This part carries one motor of a small lamp drone and cools the lamp beneath it. Distances run from the aircraft's axis, heights from the flat underside of its frame. Left and right are as seen from above, looking outward. The frame offers one M2 screw at 27.5 mm, 3.8 mm left of the arm's middle, and one at 33 mm, 3.8 mm right of it, between ribs 13.3 mm apart that end at 35.5 mm. The shell lets through 13.5 x 7.2 mm and ends at 44 mm. The motor, 19 mm across, stands at 115 mm, 4.5 mm below datum, on four M2 screws on a 9 mm circle. The lamp strip, 60 x 13 mm, is centred at 75 mm, 7.2 mm below datum on a 0.2 mm pad, with one M2 screw at 48 mm, 3.8 mm to the left, and one at 102 mm, 3.8 mm to the right. It draws 38 W in the rotor's wash. Seven 1 mm wires run outward. A hard landing pushes the motor up with 24 N. The mass budget is 15 g; 1,600 a year.

Heat and mass decide this part. Aluminium takes the lamp's heat straight into fins, and milling 6061 bar gives thin walls without a tool.

The spine is 13 x 7 mm. Fins 5 mm high, swept at 45 degrees, widen it to 24 mm, with 14 gaps of 1.5 mm on each side. Two grooves from above, 5.7 deep, bring air to within 1.3 mm of the lamp's seat. The wires lie in a channel 2.5 mm wide and 6 deep underneath, which the lamp strip largely covers.

Pockets beside the channel save weight and leave 1 mm walls. Where two of them overlap, at the frame's edge, the arm is weakest: 24 N x 79.5 mm on a 113 mm⁴ section, 4.8 mm to the outer fibre, gives 81 MPa, far below the yield of about 275.

The motor's pad is 2.5 mm thick, sunk by 1 mm from below inside a rim to save weight; the screw heads, 1.6 mm high, still stand out by 0.6 mm. I estimate 14.7 g, to be weighed.

CAD program (build123d, mm):

```python
"""Arm. x runs outward from the aircraft's axis; z = 0 is the arm's middle, 3.5 mm below the brief's datum."""

import math
from build123d import *

LOW = (Align.CENTER, Align.CENTER, Align.MIN)
CUT = Mode.SUBTRACT
SIDES = (-1, 1)
ARM_R = 115
SPINE_W, SPINE_H, ROOT, PAD_R, PAD_T = 13, 7, 25, 11, 2.5
ROOT_SCREWS = [(27.5, 3.8), (33, -3.8)]
FIN_W, FIN_H, FIN_X, FIN_PITCH, FIN_GAP, FIN_GAPS = 24, 5, 45, 3.7, 1.5, 14
GROOVE_Y, GROOVE_W, GROOVE_X, GROOVE_DEEP = 3.75, 3, (52, 98), 5.7
CHANNEL_W, CHANNEL_END, CHANNEL_DEEP = 2.5, 107, 6
ARM_POCKETS = [(26, 31, -1), (29.5, 46, 1), (35, 51, -1), (99, 103.5, 1)]
POCKET_WALL, POCKET_R, PAD_SINK_D, PAD_SINK = 1, 1.5, 19, 1
STRIP_X = 75
STRIP_HOLES = [(-27, -3.8), (27, 3.8)]
MOTOR_D = 19
MOTOR_PCD = 9


def sin(degrees):
    return math.sin(math.radians(degrees))


def cos(degrees):
    return math.cos(math.radians(degrees))


def polar(r, degrees):
    return r * cos(degrees), r * sin(degrees)


def oblong(length, width, r=0):
    """A rectangle with corners of radius r; with r half its width, a slot or a disc."""
    with BuildSketch() as outline:
        if 2 * r == width == length:
            Circle(r)
        elif 2 * r == width:
            SlotOverall(length, width)
        elif r:
            RectangleRounded(length, width, r)
        else:
            Rectangle(length, width)
    return outline.sketch


ARM_TOP, PAD_TOP = SPINE_H / 2, PAD_T - SPINE_H / 2
FIN_END = FIN_X + FIN_GAPS * FIN_PITCH + FIN_PITCH - FIN_GAP / cos(45)
GAP_ROOTS = [(FIN_X + FIN_PITCH * (k + 1) - FIN_GAP / 2 / cos(45) + FIN_GAP / 2, SPINE_W / 2 + FIN_GAP / 2) for k in range(FIN_GAPS)]
LAMP_SCREWS = [(STRIP_X + x, -y) for x, y in STRIP_HOLES]
MOTOR_SCREWS = [polar(MOTOR_PCD / 2, a) for a in (45, 135, 225, 315)]
MOTOR_ROOM, PAD_START, SHAFT_HOLE = MOTOR_D / 2 + 0.8, 106.2, 4


def arm_field():
    """The spine and its field of swept fins, from above."""
    sweep = (FIN_W - SPINE_W) / 2
    with BuildSketch() as field:
        Polygon((ROOT, 0), (ARM_R, 0), (ARM_R, SPINE_W / 2), (FIN_END, SPINE_W / 2), (FIN_END + sweep, FIN_W / 2), (FIN_X + sweep, FIN_W / 2), (FIN_X, SPINE_W / 2), (ROOT, SPINE_W / 2), align=None)
        mirror(about=Plane.XZ)
    return field.sketch


def arm_pocket(start, end, side):
    """From the wire channel's far side out to the spine's wall."""
    width = (SPINE_W + CHANNEL_W) / 2 - POCKET_WALL
    return Pos((start + end) / 2, side * (width - CHANNEL_W) / 2) * oblong(end - start, width, POCKET_R)


with BuildPart() as arm:
    with BuildSketch() as outline:
        add(arm_field())
        with Locations((ARM_R, 0)):
            Circle(PAD_R)
        fillet(outline.vertices().filter_by(lambda v: abs(abs(v.Y) - SPINE_W / 2) < 0.01 and v.X > ROOT + 1), GROOVE_W / 2)
    extrude(amount=ARM_TOP, both=True)
    with Locations(*[(ARM_R / 2, s * (SPINE_W / 2 + 5), FIN_H - ARM_TOP) for s in SIDES]):
        Box(2 * ARM_R, 10, SPINE_H, align=LOW, mode=CUT)  # the fins are lower than the spine
    with BuildSketch(Plane.XY.offset(PAD_TOP)):  # room for the motor
        with Locations((ARM_R, 0)):
            Circle(MOTOR_ROOM)
        with Locations((PAD_START, 0)):
            Rectangle(3 * PAD_R, 3 * PAD_R, align=(Align.MIN, Align.CENTER))
    extrude(amount=SPINE_H, mode=CUT)
    with BuildSketch():
        for x, y in GAP_ROOTS:
            for s in SIDES:
                SlotCenterPoint((x + 3, s * (y + 3)), (x, s * y), FIN_GAP)
    extrude(amount=SPINE_H, both=True, mode=CUT)
    with BuildSketch(Plane.XY.offset(ARM_TOP)):  # cooling grooves
        with Locations(*[(sum(GROOVE_X) / 2, s * GROOVE_Y) for s in SIDES]):
            SlotOverall(GROOVE_X[1] - GROOVE_X[0], GROOVE_W)
    extrude(amount=-GROOVE_DEEP, mode=CUT)
    with BuildSketch(Plane.XY.offset(-ARM_TOP)):  # wire channel, largely covered by the lamp strip, and the pockets beside it
        with Locations((CHANNEL_END / 2, 0)):
            SlotCenterToCenter(CHANNEL_END, CHANNEL_W)
        for pocket in ARM_POCKETS:
            add(arm_pocket(*pocket))
    extrude(amount=CHANNEL_DEEP, mode=CUT)
    with Locations((ARM_R, 0, -ARM_TOP)):
        Cylinder(PAD_SINK_D / 2, PAD_SINK, align=LOW, mode=CUT)
    with Locations(*ROOT_SCREWS, *LAMP_SCREWS):
        Hole(1)  # M2
    with Locations((ARM_R, 0)):
        Hole(SHAFT_HOLE / 2)
        with Locations(*MOTOR_SCREWS):
            Hole(1.1)

result = arm.part
```
